Where a robot's cable bundle leaves the back of a motor, it turns outward and runs forward along the motor's side; this bracket gives it a place to be tied. It is fixed to the flat back of a flange by two M3 screws in line, 17 and 24 mm from the motor's axis. Brake, encoder and their sockets reach 37.5 mm from that axis. The bundle, about 10 mm thick, is tied outside them, some 13 mm ahead of the flange's back, and pulls with a few newtons as the joint turns. The bracket may reach forward as far as the motor's end shield, 30.5 mm ahead of the same face. Three of the robot's joints use it: 1,800 a year, indoors under covers.

The tie must stand beyond the sockets, while the screws are close to the axis, so the shape is an L. Its foot runs outward from 13 to 43 mm radius. Its leg then turns forward with its inner face at 41.5 mm, 4 mm clear of the sockets.

The leg is 31 mm long outside, so its tip is 29.5 mm ahead of the flange's back and 1 mm short of the end shield. A leg of 32 mm would touch the end shield and leave nothing for the bend's tolerance of some 0.3 mm: one that came out long would hold the foot off the flange. The tie sits near the leg's middle, with metal on both sides of it.

Galvanised sheet 1.5 mm thick is stiff enough for a few newtons and needs no further coating. The 10 mm width suits a cable tie and leaves 3.3 mm beside each 3.4 mm screw hole. The corners are rounded by 2 and 3 mm, since wires lie against them.

The blank is laser cut with its two holes, deburred all round, since wires and tie bear on its edges, and bent once.

CAD program (CadQuery, mm):

```python
"""Tie finger.

The origin is at the outside of the bend. Z points forward along the motor, whose axis lies at y = 43.
The foot is the shelf below, and its face at z = 1.5 lies on the back of the motor's flange; the leg is the flange below.
"""

import cadquery as cq

CLEARANCE = {3: 3.4, 4: 4.5, 5: 5.5, 8: 9, 10: 11}

FINGER_R, FINGER_T, FINGER_SIZE = 43, 1.5, (10, 30, 31)  # the bracket on a guide flange that the harness is tied to; it ends 1 short of the end shield
FINGER_POINTS = ((17, 0), (24, 0))

# Sheet with one square bend: a shelf along +Y on z = 0, and a flange up +Z on y = 0.
t, (width, reach, flange) = FINGER_T, FINGER_SIZE
radius = t
corner = 3
shelf_holes = [(y, FINGER_R - x) for x, y in FINGER_POINTS]

piece = (
    cq.Workplane("YZ")
    .moveTo(radius + t, 0)
    .lineTo(reach, 0)
    .lineTo(reach, t)
    .lineTo(t + radius, t)
    .tangentArcPoint((t, t + radius), relative=False)
    .lineTo(t, flange)
    .lineTo(0, flange)
    .lineTo(0, radius + t)
    .tangentArcPoint((radius + t, 0), relative=False)
    .close()
    .extrude(width / 2, both=True)
    .edges("|Z and >Y")
    .fillet(corner)
    .edges("|Y and >Z")
    .fillet(2)
)

holes = cq.Workplane("XY").pushPoints(shelf_holes).circle(CLEARANCE[3] / 2).extrude(t)

result = piece.cut(holes)
```
